A drone's battery slides in from the rear onto a flat tray. This part guides and holds it along its right edge; a mirrored part serves the left.

Datum: the tray's top under the battery's centre; x right as seen from the front, y rear, in mm.

1. The battery is 138 wide at its base and 320 long, and weighs 8.65 kg. Its sides are plain up to 30 above its base.
2. A wall stops it in front. This part must stop it from sliding back out, up to 130 N, once two straps hold it down.
3. It goes in and out by hand, lifted a little, without tools.
4. The tray has M4 fixings at (80, -130) and (80, 130). It reaches from y -152 to 178, and out to x 88.
5. Strap slots in the tray begin at x 74.2, at y 20 and 80; keep them free.
6. Wet, outdoors. 120 a year.

The straps press the battery down, so a step behind it is enough to lock it in. The runner is 3 mm thick, and at y 160.5, half a millimetre behind the battery, a lip rises 5 mm above it. To take the battery out, it is lifted over the lip.

Behind the lip a ramp of about 30 degrees leads the battery up as it is pushed in. A fence, 4 mm thick and 15 mm high, guides its side with 0.5 mm of play. The fence's rear end is cut back by 2.5 mm over 12 mm to catch a crooked start. It ends at x 73.5, short of the strap slots, and only two small tabs reach out to the screws.

At 130 N the lip, counted as 6 × 18.5 mm without the ramp behind it, bends at 130 × 2.5 / 111 = 3 MPa, which is little for PA12. Powder printing gives ramp, fence and lip in one piece, without a mould that 120 a year wouldn't repay.

CAD program (build123d, mm):

```python
"""Right rail."""

from build123d import *

ON_BASE = (Align.CENTER, Align.CENTER, Align.MIN)
ADD, CUT = Mode.ADD, Mode.SUBTRACT
UP = (0, 0, 1)
OUT = (1, 0, 0)
BOTH = (-1, 1)
CLEAR = {2.5: 2.9, 3: 3.4, 4: 4.5, 5: 5.5, 6: 6.6, 8: 8.4}


def corners(x, y):
    return [(i * x, j * y) for i in BOTH for j in BOTH]


TRAY_SIZE = (176, 330)
TRAY_Y = 13
TRAY_SCREWS = corners(80, 130)
BATTERY_W = 138
BATTERY_L = 320
RAIL_X, RAIL_T, RAIL_PLAY, FENCE, RAIL_LIP = 55, 3, 0.5, (4, 15), 5  # the straps hold the battery down behind the lips of its rails


def outline(points):
    """A face through (x, y) or (x, y, corner radius)."""
    with BuildSketch(mode=Mode.PRIVATE) as sketch:
        with BuildLine():
            Polyline(*[p[:2] for p in points], close=True)
        make_face()
        for x, y, r in (p for p in points if len(p) == 3):
            fillet(sketch.vertices().sort_by_distance((x, y, 0))[0], r)
    return sketch.sketch


def plan(points, z0, z1, mode=ADD):
    """An outline in x and y, from z0 to z1."""
    extrude(Plane.XY.offset(z0) * outline(points), z1 - z0, dir=UP, mode=mode)


def rod(at, along, d, length, mode=ADD):
    with Locations(Plane(at, z_dir=along)):
        Cylinder(d / 2, length, align=ON_BASE, mode=mode)


def slab(x, y, z, r=0, mode=ADD):
    """A block between pairs of x, y and z, with upright corners of radius r."""
    plan([(x[i], y[j], r) if r else (x[i], y[j]) for i, j in ((0, 0), (1, 0), (1, 1), (0, 1))], *z, mode)


hand = 1

front, rear, stop, fence = TRAY_Y - TRAY_SIZE[1] / 2 + 2, TRAY_Y + TRAY_SIZE[1] / 2, BATTERY_L / 2 + RAIL_PLAY, BATTERY_W / 2 + RAIL_PLAY
runner = outline([(front, 0), (rear, 0), (rear, 1.5), (stop + 6, RAIL_T + RAIL_LIP, 4), (stop, RAIL_T + RAIL_LIP), (stop, RAIL_T), (front, RAIL_T)])
with BuildPart() as part:
    extrude(Plane.YZ.offset(RAIL_X) * runner, fence + FENCE[0] - RAIL_X, dir=OUT)
    plan([(fence, front), (fence + FENCE[0], front), (fence + FENCE[0], stop), (fence + FENCE[0] - 1.5, stop), (fence, stop - 12)], 0, FENCE[1])
    for x, y in TRAY_SCREWS[2:]:
        slab((RAIL_X + 2, x + 7), (y - 7, y + 7), (0, RAIL_T), 5)
        rod((x, y, 0), UP, CLEAR[4], RAIL_T, CUT)
    if hand < 0:
        mirror(about=Plane.YZ, mode=Mode.REPLACE)

result = part.part
```
